The innermost of three nested shafts in a robot's forearm drives the tool's rotation. It turns at up to 3,500 rpm and carries up to 24 N m, reversing.

All levels are from the rear end of its gear's bore:

- Gear: bore 13.88 mm from 0 to 43 mm, 5 mm keyway, pressed on. A wall stands 2 mm behind it.
- Two needle bearings without inner rings, for a 14 mm shaft, at 145 to 161 and 791 to 807 mm. They sit in a surrounding tube that ends at 907 mm and is 18 mm wide between them.
- Front socket: bore 13.94 mm from 913 to 936 mm, with a slot for a 5 mm key from its mouth to 933 mm.
- The shaft is pushed in from the rear, through both bearings.

The needles run straight on the shaft, so its surface has to be hard, round and 14 mm. Ready hardened and ground shafting is bought that way and sawn to 933 mm.

Between the bearings' middles lie 646 mm. Taken as hinged there, a 14 mm steel bar whirls at about 4,100 rpm, above the 3,500 it runs at.

Each end is ground to 13.9 mm over 48 mm. That makes it 0.02 mm tight in the gear and 0.04 mm free in the socket, and it leaves the bearing tracks untouched. The keyways are 3 mm deep. The circle of 10.9 mm left beside them sees 16 × 24,000 / (π × 10.9³) = 94 MPa in shear at the peak.

A key standing proud would not pass the needles. The front keyway therefore lies from 914 to 932 mm, beyond the tube's end, and its key goes in once the shaft is through.

The part in CadQuery (millimetres):

```python
"""J6 drive shaft, along z with its front end up. The rear end of its gear's bore, from which the levels are taken, lies at z = -209; the shaft starts 2 mm in front of it."""

import cadquery as cq

FOREARM_LENGTH = 890
KEY_FIT = 0.02
GROUND = 0.1
QUILL_SEAT = 48

d, start, end = 14, -207, FOREARM_LENGTH - 164
seat = d - GROUND
key_width, key_depth = 5, 3
keyways = [(20, -188), (18, FOREARM_LENGTH - 176)]  # length, z

shaft = (
    cq.Workplane("XZ")
    .polyline([
        (0, start),
        ((seat - 0.7) / 2, start),
        (seat / 2, start + 1),
        (seat / 2, start + QUILL_SEAT),
        (d / 2, start + QUILL_SEAT),
        (d / 2, end - QUILL_SEAT),
        (seat / 2, end - QUILL_SEAT),
        (seat / 2, end - 1),
        ((seat - 0.7) / 2, end),
        (0, end),
    ])
    .close()
    .revolve(360, (0, 0), (0, 1))
)

# Closed keyways in a shaft.
for length, z in keyways:
    floor = cq.Plane(origin=(seat / 2 - key_depth, 0, z), xDir=(0, 0, 1), normal=(1, 0, 0))
    shaft = shaft.cut(cq.Workplane(floor).slot2D(length, key_width - KEY_FIT).extrude(key_width))

result = shaft
```
